Four AA cells keep a robot's position memory alive. Their holder is screwed to the outside of the robot's cast base, and its lead goes through the wall. Dust must not follow the lead in. Design the seal between holder and base, measured from the middle of the holder's back.
- Holder's back: ABS, flat, 70 wide x 76 high, corner radius 5.
- Base: a flat milled pad that is larger than the holder all round.
- Four M3 screws pass through at 29 to each side and 32.5 up and down.
- A 6 mm hole for the lead in the pad, at the middle.
- Holder and pad are 0.8 mm apart once tightened.
- Indoors, cardboard dust, traces of gear grease.
- 200 a year; opened rarely.

Both faces are flat and the gap is 0.8 mm, so a flat ring cut from 1 mm closed-cell sponge sheet fits: it is squeezed by 20 %, enough to take up milling marks without bowing a plastic holder. NBR stands the grease. Laser cutting needs no tool at 200 a year.

The outside follows the holder, 70 x 76 with 5 mm corners, so nothing shows or catches. The lead needs only a small opening, but a full sheet would spread the force of four small screws over the whole back. I open the middle to 44 x 52 with 6 mm corners. That leaves a band 13 mm wide at the sides and 12 mm at top and bottom.

The band covers about 3000 mm2. Squeezed by 20 %, medium sponge pushes back with some 0.06 MPa, which is 180 N or 45 N a screw. Solid NBR of 60 Shore A would need at least 0.9 MPa, nearly 700 N a screw, and that is too much for ABS under an M3 head. So the order must say sponge NBR. Nothing but the rubber stops the screws, and it fills the gap to the rim, so no feeler gauge goes in. Run all four in until the holder lies on the rubber and the heads just touch, then give each 0.4 of a turn more, crosswise and in two steps. At 0.5 mm a turn that is 0.2 mm, from 1 mm down to 0.8 mm.

The screw holes are 3.4 mm and lie in the corners of the band, with about 10 mm of rubber between each hole and the window, and at least 3.8 mm to the outside.

The model, in build123d:

```python
"""Battery gasket."""

from collections import namedtuple
from functools import cache
from build123d import *

GASKET = 1.0
Thread = namedtuple("Thread", "d pitch clear head key", defaults=(0, 0, 0))
M3 = Thread(3, 0.5, 3.4, 5.5, 2.5)
CELLS_BOX = (70, 76, 18)
CELLS_SCREWS = [(u, v) for u in (-29, 29) for v in (-32.5, 32.5)]


def outline(points, radius=0.0):
    """A flat face through corners, which are rounded; a third number is a corner's own radius."""
    face = Face(Wire.make_polygon([(*p[:2], 0) for p in points]))
    face = face if face.normal_at().Z > 0 else -face
    for x, y, r in [(*p, radius)[:3] for p in points]:
        face = face.fillet_2d(r, [face.vertices().sort_by_distance((x, y, 0))[0]]) if r else face
    return face


def oblong(x0, x1, y0, y1, radius=0.0):
    return outline([(x0, y0), (x1, y0), (x1, y1), (x0, y1)], radius)


def disc(d):
    return Face(Wire.make_circle(d / 2))


def gasket(face):
    with BuildPart() as sheet:
        extrude(face, GASKET, dir=(0, 0, 1))
    return sheet.part


def cell_box_face():
    return (oblong(-CELLS_BOX[0] / 2, CELLS_BOX[0] / 2, -CELLS_BOX[1] / 2, CELLS_BOX[1] / 2, 5) - [Pos(*p) * disc(M3.clear) for p in CELLS_SCREWS]).face()


@cache
def make_battery_gasket():
    return gasket((cell_box_face() - oblong(-22, 22, -26, 26, 6)).face())


result = make_battery_gasket()
```
